This is the rear half of the cover round a robot's left upper arm. Coordinates: x outward from the robot's middle, y rearward and z up from the shoulder axis.

Inside runs a metal spine of T section. Its flange lies at x = 211 to 215, y = ±17.5, and its 4 mm web at y = ±2, from x = 215 to 235. It has 4.5 mm holes at x = 228, z = -55 and -135. The front half has M4 threads behind them. At the seam, y = 0, its outline runs from x = 203 to 251 at the elbow, 187 to 249 at z = -90, and out to 241 at z = -20.

A fixed ring ends at x = 182, and the arm swings past it from -20 to 90 degrees. A shaft flange 44 across lies inside, at x = 205 to 211, and turns with the arm. The forearm cover starts at an oblique seam through x = 227, z = -180, rising 1.3 mm per mm outward.

The spine takes all pulls; the cover takes a visitor's grip. 500 a year, indoors.

The cover is a curved skin with screw seats, needed 500 times a year in the same shape and colour, so it is injection moulded in ABS. The wall is 2.5 mm, with 2 degrees of draft from the seam so that the half draws rearward.

Two wells sink the screw heads below the skin. Each is 8.4 mm wide for an M4 cap head and ends in a 2.5 mm floor that rests on the web at y = 2. The screws pass through the web into the front half, so both halves clamp the spine. The seam edge stands back 0.1 mm from y = 0. The clamping force then lands on the metal and doesn't spread the seam.

The inner edge is cut at x = 183.5, which leaves 1.5 mm to the fixed ring through the whole swing. The side that faces the ring is open for the shaft. The lower end is open too, and follows the oblique elbow seam. An edge parallel to the draw would have no draft over a depth of up to 33 mm, and would drag on the mould. So the edge leans 1 degree away from the forearm, which widens the elbow gap by up to 0.6 mm at the rear.

The model, in build123d:

```python
"""Left upper arm rear. Heights count from the floor: the shoulder axis lies at z = 1100."""

import math
from functools import cache
from build123d import *

FRONT, REAR = -1, 1  # along y
SHUT = 0.1  # each half stands back from the seam by this much
ELBOW = (203, 251, 33, 2.2, 1.3)
UPPER_ARM = [(921, *ELBOW), (965, 195, 250, 38, 2.2, 0.6), (1010, 187, 249, 44, 2.2, 0), (1032, 182, 248, 48, 2.2, 0), (1052, 171, 246, 55, 2.2, 0),
             (1080, 150, 241, 64, 2.2, 0), (1113, 135, 231, 66, 2.2, 0), (1147, 130, 210, 52, 2.2, 0), (1165, 130, 190, 32, 2.2, 0), (1172, 130, 178, 20, 2.2, 0)]
FOREARM = [(681, 187.5, 251, 39.5, 2.8, 0), (690, 187, 254, 41, 2.8, 0), (705, 187.5, 256, 42, 2.6, 0), (770, 192, 262, 43, 2.3, 0.1),
           (840, 198, 267, 43, 2.2, 0.4), (890, 203, 266, 41, 2.2, 0.9), (912, 204, 260, 37, 2.2, 1.15), (920, *ELBOW)]
ARM_ROOT_X, MOULD_WALL, MOULD_DRAFT = 183.5, 2.5, 2
SPINE_T = 4
ARM_SCREW_X = 228
UPPER_ARM_SCREWS, FOREARM_SCREWS = (965, 1045), (745, 870)  # heights


def tan(degrees):
    return math.tan(math.radians(degrees))


def blend(rows):
    """A fair curve through the rows that doesn't overshoot them: gives the row at u, from 0 to 1."""
    steps = [math.hypot(b[0] - a[0], max(abs(q - p) for p, q in zip(a[1:4], b[1:4]))) for a, b in zip(rows, rows[1:])]
    rates = [[(q - p) / h for p, q in zip(a, b)] for a, b, h in zip(rows, rows[1:], steps)]
    slopes = [rates[0], *([2 * p * q / (p + q) if p * q > 0 else 0 for p, q in zip(a, b)] for a, b in zip(rates, rates[1:])), rates[-1]]

    def row(u):
        s, k = u * sum(steps), 0
        while k < len(steps) - 1 and s > steps[k]:
            s, k = s - steps[k], k + 1
        t, h = s / steps[k], steps[k]
        return [(1 + 2 * t) * (1 - t) ** 2 * a + t * (1 - t) ** 2 * h * p + t * t * (3 - 2 * t) * b + t * t * (t - 1) * h * q
                for a, b, p, q in zip(rows[k], rows[k + 1], slopes[k], slopes[k + 1])]
    return row


def oval(angle, n):
    c, s = math.cos(angle), math.sin(angle)
    r = (abs(c) ** n + abs(s) ** n) ** (-1 / n)
    return c * r, s * r


def skin(rows, half, draft):
    """The front or rear surface through rows (z, x0, x1, depth, fullness, slant): u runs up, v round from seam to seam."""
    row = blend(rows)

    def point(u, v):
        z, x0, x1, depth, n, slant = row(u)
        c, s = oval(math.pi * v, n)
        x = -half * c * ((x1 - x0) / 2 - tan(draft) * depth * s)
        return Vector((x0 + x1) / 2 + x, half * depth * s, z + slant * x)
    return point


def tangents(point, u, v, step=1e-4):
    return (point(u + step, v) - point(u - step, v)) / (2 * step), (point(u, v + step) - point(u, v - step)) / (2 * step)


def hull(point, wall, counts, past, span=(0, 1), roof=False, relief=None):
    """The solid that lies wall deep under a half skin and runs past its seam. With roof the top is closed; relief carves its front."""
    sections = []
    for i in range(counts[0] + 1):
        u = span[0] + (span[1] - span[0]) * i / counts[0]
        a, b, c = point(u, 0), point(u, 0.5), point(u, 1)
        level, over, line = (c - a).cross(b - a).normalized(), past / abs(math.pi * b.Y), []
        for j in range(counts[1] + 1):
            v = -over + (1 + 2 * over) * j / counts[1]
            up, around = tangents(point, u, v)
            p = point(u, v) - up.cross(around).normalized() * wall
            if i in (0, counts[0]):
                p += up * (((a - p).dot(level) - wall * (roof and i > 0)) / up.dot(level))
            if j in (0, counts[1]):
                p += around * ((-math.copysign(past, b.Y) - p.Y) / around.Y)
            line.append(p - Vector(0, relief(point(u, v)), 0) if relief else p)
        sections.append(Wire([Edge.make_spline(line, parameters=list(range(len(line)))), Edge.make_line(line[-1], line[0])]))
    return Solid.make_loft(sections)


def pin(at, way, d, length, draft=1):
    """A moulded boss, or with negative draft a cored hole, d across where it starts."""
    return Solid.make_cone(d / 2, d / 2 + length * tan(draft), length, Plane(at, z_dir=way))


def insert_hole(at, way, screw, depth):
    """The seat of a heat-set insert, cored on down its boss."""
    seat = 2 * screw - 1.5
    return Solid.make_cylinder(screw / 2 + 0.5, seat, Plane(at, z_dir=way)) + pin(Vector(at) + Vector(way) * seat, way, screw + 1, depth - seat, -1)


def reach(room, x, z):
    """How far forward of the seam a core pin may go before it meets the wall."""
    return max(-p.Y for p, _ in room.find_intersection_points(Axis((x, 0, z), (0, -1, 0)))) - 0.5


@cache
def arm_form(upper, half, wall):
    over = wall / 300  # the room runs out of both open ends
    return hull(skin(UPPER_ARM if upper else FOREARM, half, MOULD_DRAFT), wall, (30, 14), 1 + wall / 3, (-over, 1 + over))


def arm_room(half):
    """Outboard of the shoulder ring, with draft on the edge that faces it."""
    corners = [(ARM_ROOT_X, SHUT), (400, SHUT), (400, 100), (ARM_ROOT_X + 100 * tan(1), 100)]
    return Solid.extrude(Face(Wire.make_polygon([(x, half * y, 0) for x, y in corners])), (0, 0, 1500))


def elbow_edge(half):
    """The plane of the upper arm's lower edge, with draft: it leans away from the forearm."""
    z, x0, x1, _, _, slant = UPPER_ARM[0]
    # It starts 3 before the seam, and so trims the whole end
    return Plane(((x0 + x1) / 2, -half * 3, z), z_dir=(-slant, -half * tan(1) * math.hypot(slant, 1), 1))


upper = True
half = REAR
side = 1

seats = [(ARM_SCREW_X, half * SPINE_T / 2, z) for z in (UPPER_ARM_SCREWS if upper else FOREARM_SCREWS)]
way = (0, half, 0)
with BuildPart() as shell:
    add(arm_form(upper, half, 0))
    split(bisect_by=elbow_edge(half), keep=Keep.TOP)
    add(arm_room(half), mode=Mode.INTERSECT)
    add(arm_form(upper, half, MOULD_WALL).cut(*[pin(at, way, 8.5 if half == FRONT else 12, 60) for at in seats]), mode=Mode.SUBTRACT)
    for x, y, z in seats:
        if half == FRONT:
            add(insert_hole((x, y, z), way, 4, reach(arm_form(upper, half, MOULD_WALL), x + 2, z) - SPINE_T / 2), mode=Mode.SUBTRACT)
        else:
            add(pin((x, y + MOULD_WALL, z), way, 8.4, 60) + pin((x, 0, z), way, 4.5, 6), mode=Mode.SUBTRACT)
    if side < 0:
        mirror(about=Plane.YZ, mode=Mode.REPLACE)

result = shell.part
```
